100 a year. Cover the upper drive bay of a tiller truck, and let it come off with the tiller in place. x is toward the forks from the bulkhead, y from the centreline, z from the floor.
- Two posts end at x −134, y ±260, z 800, with M6 threads.
- The lower cover ends at z 601; the dashboard's edge is at z 946.
- Body edge strips stand at y ±375; their front follows a 1,300 radius about x 1,113, z 400.
- The tiller's foot, z 603 to 690, swivels ±90° about x −220. It reaches 68 mm toward the bay and 104 mm to the sides. Its arm, 50 mm wide, hinges 52 mm ahead of that axis at z 655 and lowers to 9° above level.
- Inside, leads reach x −113 within y ±35 and −115 out to y 130, both up to z 775, where they bend back. Beyond y 130 they reach −137 up to z 750, and short of y 185 up to z 830. Higher up they stay behind x −102, or beyond y 130 behind −114 up to z 880; above z 900 all stay behind x −85.
- It takes knees and elbows, no other load.

A cover this wide at 100 a year suits vacuum forming: one cheap tool and a 4 mm ABS sheet. Forming thins it: the wall is drawn at the 3.4 mm to be left on the front, and the sides and the screw dimples end thinner. Measure them on the first forming. Forming asks for draft and soft corners, so the sides taper 3° and the upright corners have a 32 mm radius.

The front follows the curve of the body's edge strips, 34 mm ahead of them on the centreline. At z 650 that would put it at x −197, but the tiller's foot sweeps back to x −152. So a cove of 300 mm radius is scooped from the middle, with its back at x −130. It leaves about 18 mm or more round the swivelling foot and still clears the leads behind, but by only about 2 mm near z 775, so tie them back there. The tiller's arm comes nearly as close: lowered and swung fully to one side, its back is at x −195 and passes 3 mm ahead of the cove's edge, near y ±184. One degree of overswing would take that up, so swing the arm to both stops on the first truck, and pack a stop that lets it too far.

The posts end deeper than the outer surface. Two dimples with 15° sides carry the sheet in to them, which sinks the screw heads and stiffens the sheet at its only fixings. The cover spans z 602 to 945, 1 mm short of each neighbour. With the dashboard off and two screws out, it moves a little forward, then up behind the tiller.

The model, in build123d:

```python
"""Upper cover."""

from functools import cache
from math import cos, radians, sin, tan
from build123d import *

UP = (0, 0, 1)
AFT = (1, 0, 0)
FORE = (-1, 0, 0)
FAR = (0, 1, 0)
SIDES = (-1, 1)
CLEAR = {3: 3.4, 4: 4.5, 5: 5.5, 6: 6.6, 8: 9, 10: 11, 12: 13.5, 16: 17.5}
HALF = 400
EDGE_X = -187
EDGE_Z = 400
EDGE_R = 1300
SKIRT_X = -325
COVER_Z, COVER_BACK, COVER_HALF, COVER_WALL = (322, 945), -4, 365, 3.4
COVER_SEAM = (601, 602)  # along the root of the step, so that both halves come off with the tiller in place
COVER_X, COVER_R, COVER_CORNER, COVER_DRAFT = -221, 4000, 32, 3
BULGE_X, BULGE_R, BULGE_CORNER, BULGE_HALF, BULGE_DRAFT = -290, 950, 50, 352, 12
STEP_Z, STEP_SLOPE, STEP_R, STEP_BLEND = 585, 5, 20, 7
COVE_X, COVE_Z, COVE_R, COVE_TILT = -130, 650, 300, 5
DIMPLE_D, DIMPLE_DRAFT, DIMPLE_FOOT_R, DIMPLE_RIM_R = 24, 15, 4, 7
COVER_POST_Y = 260
LOW_POST, HIGH_POST = (242, 410), (134, 800)  # length and height
COVER_SCREWS = [(-length - COVER_WALL, side * COVER_POST_Y, z) for length, z in (LOW_POST, HIGH_POST) for side in SIDES]


def outline(plane, corners):
    """A sketch through corners (u, v), or (u, v, radius) where one is rounded."""
    with BuildSketch(plane) as sketch:
        Polygon(*[c[:2] for c in corners], align=None)
        for u, v, radius in (c for c in corners if len(c) > 2 and c[2]):
            fillet(sketch.vertices().sort_by_distance((u, v, 0))[0], radius)
    return sketch.sketch


def frame(us, vs, radius=0):
    """The corners of a rectangle."""
    return [(us[0], vs[0], radius), (us[1], vs[0], radius), (us[1], vs[1], radius), (us[0], vs[1], radius)]


def span(half):
    return (-half, half)


def both_sides(half):
    """The corners of an outline that is symmetric in its second coordinate, from one half."""
    return [*half, *[(c[0], -c[1], *c[2:]) for c in reversed(half) if c[1]]]


def slab(plane, corners, thickness, mode=Mode.ADD):
    extrude(outline(plane, corners), thickness, dir=plane.z_dir, mode=mode)


def block(xs, ys, zs, radius=0, mode=Mode.ADD):
    slab(Plane.XY.offset(zs[0]), frame(xs, ys, radius), zs[1] - zs[0], mode)


def rod(d, length, points=((0, 0, 0),), way=UP, mode=Mode.ADD):
    with Locations(*[Plane(point, z_dir=way).location for point in points]):
        Cylinder(d / 2, length, align=(Align.CENTER, Align.CENTER, Align.MIN), mode=mode)


def drill(d, depth, points=((0, 0, 0),), way=UP):
    rod(d, depth, points, way, Mode.SUBTRACT)


EDGE_CENTRE = (EDGE_X + EDGE_R, EDGE_Z)


def crowned(z, nose, radius, half, corner, draft, back, inset):
    """A plan with an arc across the front, round corners and drafted sides."""
    flare = lambda x: half - inset / cos(radians(draft)) + (x - EDGE_X) * tan(radians(draft))
    with BuildSketch(Plane.XY.offset(z)) as plan:
        with Locations((nose + radius, 0)):
            Circle(radius - inset)
        Polygon(*both_sides([(back, flare(back)), (nose - 1, flare(nose - 1))]), align=None, mode=Mode.INTERSECT)
        fillet(plan.vertices().filter_by(lambda v: v.X < back - 1 and abs(v.Y) > 1), corner - inset)
    return plan.sketch


@cache
def cover_body(inset):
    """The drive cover's outside, or with its wall as inset the tool that it is formed on."""
    step = Plane((BULGE_X, 0, STEP_Z), z_dir=(-sin(radians(STEP_SLOPE)), 0, cos(radians(STEP_SLOPE)))).offset(-inset)
    with BuildPart() as bulge:
        extrude(crowned(COVER_Z[0] - 40, BULGE_X, BULGE_R, BULGE_HALF, BULGE_CORNER, BULGE_DRAFT, -122, inset), 400, dir=UP)
        split(bisect_by=step, keep=Keep.BOTTOM)
        fillet(bulge.faces().sort_by(Axis.Z)[-1].edges().sort_by(Axis.X)[:-1], STEP_R - inset)
    with BuildPart() as cove:
        lean = Vector(sin(radians(COVE_TILT)), 0, cos(radians(COVE_TILT)))
        rod(2 * (COVE_R + inset), 600, [Vector(COVE_X - COVE_R, 0, COVE_Z) - lean * 150], lean)
        split(bisect_by=step, keep=Keep.TOP)
        fillet(cove.faces().sort_by(Axis.Z)[0].edges(), STEP_BLEND + inset)
    with BuildPart() as dimple:
        radius = DIMPLE_D / 2 + inset * tan(radians(45 - DIMPLE_DRAFT / 2))
        Cone(radius, radius + 40 * tan(radians(DIMPLE_DRAFT)), 40, align=(Align.CENTER, Align.CENTER, Align.MIN))
        fillet(dimple.edges().sort_by(Axis.Z)[0], DIMPLE_FOOT_R + inset)
    with BuildPart() as body:
        hinge = Axis((EDGE_CENTRE[0], 0, EDGE_CENTRE[1]), FAR)
        revolve(crowned(EDGE_Z, COVER_X, COVER_R, COVER_HALF, COVER_CORNER, COVER_DRAFT, 60, inset).rotate(hinge, -8), hinge, 42)
        add(bulge.part)
        split(bisect_by=Plane.XY.offset(COVER_Z[0] - 20))
        fillet(body.edges().sort_by_distance((COVER_X, 0, STEP_Z))[0], STEP_BLEND + inset)
        add(cove.part, mode=Mode.SUBTRACT)
        for x, y, z in COVER_SCREWS:
            add(Plane((x + inset, y, z), z_dir=FORE) * dimple.part, mode=Mode.SUBTRACT)
            fillet(body.edges(Select.NEW), DIMPLE_RIM_R - inset)
    return body.part


heights = (COVER_SEAM[1], COVER_Z[1])
screws = COVER_SCREWS[2:]

with BuildPart() as cover:
    add(cover_body(0))
    add(cover_body(COVER_WALL), mode=Mode.SUBTRACT)
    block((SKIRT_X, COVER_BACK), span(HALF), heights, mode=Mode.INTERSECT)
    drill(CLEAR[6], COVER_WALL, screws, AFT)

result = cover.part
```
